- Seals up to four cables where they enter a drive's cast connection box, to IP54.
- It sits in a notch in the box's front wall, open at the top. Datum: the middle of the notch's floor. The notch is 23.0 mm deep, 38.4 mm wide at the floor and 39.6 mm at the top, with 3 mm floor corners. The wall is 3.0 mm thick at the top and 3.6 mm at the floor.
- A lid with a soft gasket closes over the notch.
- One 7.2 mm cable is always fitted, 13 mm right of the middle seen from outside and 13.5 mm up. A clamp inside takes its pull.
- The installer may add three more, 3 to 7 mm, with only a knife. Unused places stay sealed.
- Room in front: 12 mm. Below, the top of the drive's body lies 6.0 mm under the notch's floor.
- 8,000 a year.

A knife as the only tool points to closed rubber nipples that are cut to size. Each steps down from 10.5 to 4.9 mm in five steps of 1.5 mm; the cut sets the opening. The nipple for the fixed cable is moulded open after two steps, with a 6.8 mm mouth that grips the cable by 0.4 mm.

Four nipples in one row would need at least 42 mm, more than the notch. In two staggered rows they take 36.5 mm.

The piece slides down into the notch on a groove 3.3 mm wide, which is pinched at the floor, where the wall is thicker. The neck is 0.3 mm oversize at sides and floor, and stands 0.3 mm above the wall for the lid to press on. Outside, a 2 mm plate covers the joint; inside, a 0.9 mm lip holds it.

EPDM stands weather and gives enough for the lip, 0.6 mm proud of the neck, to be pulled through the mould's middle plate once the core is out, so the mould needs no slides.

The model, in build123d:

```python
"""Front entry. Origin: on the wall's outer face, 5 mm below the middle of the notch's floor; x to the right seen from outside, y up, z outward."""

import math
from build123d import *

FRAME = 57.2
HALF = FRAME / 2
LID_SEAM = 86.6
GASKET_GAP = 0.8
WALL = 3
BOX_TOP = LID_SEAM - GASKET_GAP / 2 - HALF
CORE_DRAFT = 1.5
NOTCH_W, NOTCH_FLOOR, NOTCH_R = 39.6, 34.6, 3
ENTRY_W, ENTRY_H, ENTRY_T, ENTRY_R, ENTRY_FOOT = 47.2, 30.2, 2, 5, 58.2
NIPPLES = ((-13, 10.4), (-4.8, 18.5), (4.8, 10.4), (13, 18.5))
NIPPLE_D, NIPPLE_TIP_D, NIPPLE_L, NIPPLE_STEPS, NIPPLE_WALL = 10.5, 4.9, 7.5, 5, 1.3
STOP_CABLE_D = 7.2


def across_y(points):
    """An outline's right half, completed by its mirror image on the left."""
    return [*points, *((-p[0], *p[1:]) for p in reversed(points))]


def outline(corners, plane=Plane.XY):
    """A face from corners (x, y) or (x, y, radius)."""
    arcs = []
    for before, corner, after in zip(corners[-1:] + corners[:-1], corners, corners[1:] + corners[:1]):
        at, radius = Vector(*corner[:2]), corner[2] if len(corner) > 2 else 0
        back, on = (Vector(*before[:2]) - at).normalized(), (Vector(*after[:2]) - at).normalized()
        half = math.radians(back.get_angle(on)) / 2
        run = radius / math.tan(half)
        arcs.append((at + back * run, at + (back + on).normalized() * (radius / math.sin(half) - radius), at + on * run) if radius else (at, at, at))
    edges = []
    for arc, following in zip(arcs, arcs[1:] + arcs[:1]):
        if arc[0] != arc[2]:
            edges.append(Edge.make_three_point_arc(*arc))
        if (following[0] - arc[2]).length > 1e-6:
            edges.append(Edge.make_line(arc[2], following[0]))
    face = Face(Wire(edges))
    return plane.from_local_coords(face if face.normal_at().Z > 0 else -face)


def level(z):
    return Plane.XY.offset(z)


def rise(height, degrees):
    return height * math.tan(math.radians(degrees))


def drafted(face, amount, taper, radius=0):
    """A face extruded so that it narrows by the draft angle, with its far edges rounded."""
    plane = Plane(face.center(), z_dir=face.normal_at())
    solid = Solid.extrude_taper(plane.to_local_coords(face), (0, 0, abs(amount)), taper)
    if solid.center().Z * amount < 0:
        solid = solid.mirror(Plane.XY)
    if radius:
        solid = solid.fillet(radius, solid.faces().sort_by(lambda f: f.center().Z * amount)[-1].edges())
    return plane.from_local_coords(solid)


NECK_TOP, NECK_FOOT = BOX_TOP + HALF - ENTRY_FOOT, NOTCH_FLOOR + HALF - ENTRY_FOOT
ENTRY_GROOVE, ENTRY_LIP, ENTRY_LIP_T = WALL + 0.3, 0.9, 1.4
NECK_WALL, NECK_SQUEEZE = 1.8, 0.3  # the neck seals in its notch and under the lid's gasket


def nipple_section(steps, hole):
    """A stepped cone, each step for a size of cable: closed at its tip, or cut open with a hole of that diameter."""
    pitch, fall = NIPPLE_L / NIPPLE_STEPS, (NIPPLE_D - NIPPLE_TIP_D) / 2 / (NIPPLE_STEPS - 1)
    outside = [p for k in range(steps) for p in ((NIPPLE_D / 2 - k * fall, ENTRY_T + k * pitch), (NIPPLE_D / 2 - k * fall - 0.15, ENTRY_T + (k + 1) * pitch))]
    tip = ENTRY_T + steps * pitch
    mouth = NIPPLE_D / 2 - NIPPLE_WALL - 0.3
    hollow = [(0, 0), (mouth, 0), (hole / 2, tip), (0, tip)] if hole else [(0, 0), (mouth, 0), (mouth, ENTRY_T - 0.6), (NIPPLE_TIP_D / 2 - NIPPLE_WALL, tip - NIPPLE_WALL), (0, tip - NIPPLE_WALL)]
    return [(0, ENTRY_T), *outside, (0, tip)], hollow


NIPPLE_GRIP = 0.2
opening = STOP_CABLE_D - 2 * NIPPLE_GRIP

lean = rise(NECK_TOP - NECK_FOOT, CORE_DRAFT)

def neck(out):
    return across_y([(NOTCH_W / 2 - lean + out, NECK_FOOT - out, NOTCH_R + out), (NOTCH_W / 2 + out, NECK_TOP + min(out, NECK_SQUEEZE))])

with BuildPart() as entry:
    extrude(outline(across_y([(ENTRY_W / 2, 0, ENTRY_R), (ENTRY_W / 2, ENTRY_H, 1)])), amount=ENTRY_T)
    fillet(entry.faces().sort_by(Axis.Z)[-1].edges(), 0.6)
    extrude(outline(neck(NECK_SQUEEZE)), amount=-ENTRY_GROOVE)
    extrude(outline(neck(ENTRY_LIP), level(-ENTRY_GROOVE)), amount=-ENTRY_LIP_T)
    add(drafted(outline(neck(-NECK_WALL), level(-ENTRY_GROOVE - ENTRY_LIP_T)), ENTRY_GROOVE + ENTRY_LIP_T, 1), mode=Mode.SUBTRACT)
    for at in NIPPLES:
        is_open = opening and at == NIPPLES[-1]
        cone, hollow = nipple_section(2, opening) if is_open else nipple_section(NIPPLE_STEPS, 0)
        with Locations(at):
            add(Solid.revolve(outline(cone, Plane.XZ), 360, Axis.Z))
            add(Solid.revolve(outline(hollow, Plane.XZ), 360, Axis.Z), mode=Mode.SUBTRACT)

result = entry.part
```
